Needed: 2,000 feet a year for the skids of a spraying drone. A foot surrounds a horizontal aluminium tube of 20 mm diameter and keeps it off stones, concrete and vehicle floors. The shortest straight run is 89 mm long, and at both of its ends the tube bends upward with a centre-line radius of 44 mm. The foot is pushed on from the tube's end, over such bends, and must then stay put by itself. In a 3 g landing it takes 280 N. It meets mud, sun, spray chemicals and wash water.

Rubber grips the tube, cushions the landing and can stretch over the bends, so one plain sleeve does everything. EPDM stands sun and water. I press it from a weighed charge in a simple two-part mould.

The bore is 19.4 mm on a 20 mm tube. That 3 % of stretch holds the foot without glue or clamp, and a wetted sleeve can still be worked along the skid.

It is 36 mm across, which puts about 8 mm of rubber under the tube. At 100 mm it is longer than the 89 mm straight, so its ends reach a little way on to the bends. The last 10 mm of the bore therefore flares to 21.8 mm at each end. This clears the rising tube, which would otherwise lift the ends, and it helps the sleeve on. The outer edges are rounded to 5 mm so that they don't catch or tear.

CAD program (FreeCAD, mm):

```python
"""Foot."""

import FreeCAD as App
import Part
from FreeCAD import Vector

SKID_D = 20
FOOT_D = 36
FOOT_L = 100


def turned(*profile):
    """(radius, z) points about the z axis."""
    points = [Vector(x, 0, z) for x, z in profile]
    face = Part.Face(Part.makePolygon(points + points[:1]))
    return face.revolve(Vector(0, 0, 0), Vector(0, 0, 1), 360)


r, bore, end = FOOT_D / 2, SKID_D / 2 - 0.3, FOOT_L / 2
foot = turned((bore, 10 - end), (bore + 1.2, -end), (r, -end), (r, end), (bore + 1.2, end), (bore, end - 10))
foot = foot.makeFillet(5, [e for e in foot.Edges if isinstance(e.Curve, Part.Circle) and e.Curve.Radius > r - 1])

result = foot
Part.show(result)
```
